A generator's winding is cast into a resin disc 9.3 mm thick, and six inserts in the resin carry it on a steel hub. Please design the insert.

From the disc's mid-plane, the resin's faces lie at ±4.65 mm and the hub's seat at -5.35 mm. The hub has an M4 thread under each insert, on a 56 mm circle. The six stand 40° apart, so they span only 200° of it. A screw with a 7 mm head comes from above and pulls with 3 kN. That clamping must not rest on resin, which would creep and let the screw go slack.

When the turbine brakes, 50 N m passes from the disc through the six inserts to the hub. The height at which they hold the disc also sets its air gap to the turning magnets, 1.2 mm on each side. Coils and the disc's bore leave 7 mm free round each insert's centre.

Quantity: 18,000 a year.

The insert is a brass sleeve 10 mm long, flush with the resin above and 0.7 mm proud below, so the screw clamps brass on steel and the resin carries none of its 3 kN. The six joints don't close the circle, so they would slip round a point 16.5 mm from its centre, toward the middle of their arc. Their distances from that point add up to 146 mm, and they hold about 3,000 × 0.13 × 0.146 = 57 N m by friction, more than the brake's 50.

C360 cuts fast and isn't magnetic. The 7.938 mm outside is that of 5/16 inch bar, so it needs no turning: the piece is drilled 4.5 mm, waisted and parted off. Both ends are then faced to length, since the length sets the air gap.

A waist 7 mm across and 2 mm wide in the middle keys the sleeve in the resin against being pulled out. That is its weakest section: 3,000 / 22.6 mm² = 133 MPa, which drawn brass bears. The torque presses hardest on the two sleeves at the ends of the arc, 32.2 mm from the centroid of the six. The squares of all six distances add up to 3,866 mm², so each of these two takes up to 50,000 × 32.2 / 3,866 = 416 N, about 6 MPa on the resin. That is a little over the 390 N that one joint holds by friction, so at full braking these two can shift slightly and leave the rest to the other four.

The model, in CadQuery:

```python
"""Stator bush. z = 0 is its end on the hub's seat, 5.35 mm below the disc's mid-plane. The waist keys it in the resin."""

import cadquery as cq

M4, M6, M8, M16 = 4, 6, 8, 16
THREADS = {M4: (0.7, 3.3, 4.5), M6: (1, 5, 6.6), M8: (1.25, 6.8, 9), M16: (1.5, 14.5, 16.5)}
BUSH_D, BUSH_L, BUSH_WAIST_D, BUSH_WAIST = 7.938, 10, 7, 2  # screwed to the hub, metal on metal, the bushes take the brake's torque: 420 N at most on one, 6 MPa on the resin


def washer(bore, outside, thickness):
    return cq.Workplane("XY").circle(outside / 2).circle(bore / 2).extrude(thickness)


result = (
    cq.Workplane("XY")
    .circle(BUSH_D / 2)
    .circle(THREADS[M4][2] / 2)
    .extrude(BUSH_L)
    .cut(washer(BUSH_WAIST_D, 2 * BUSH_D, BUSH_WAIST).translate((0, 0, (BUSH_L - BUSH_WAIST) / 2)))
)
```
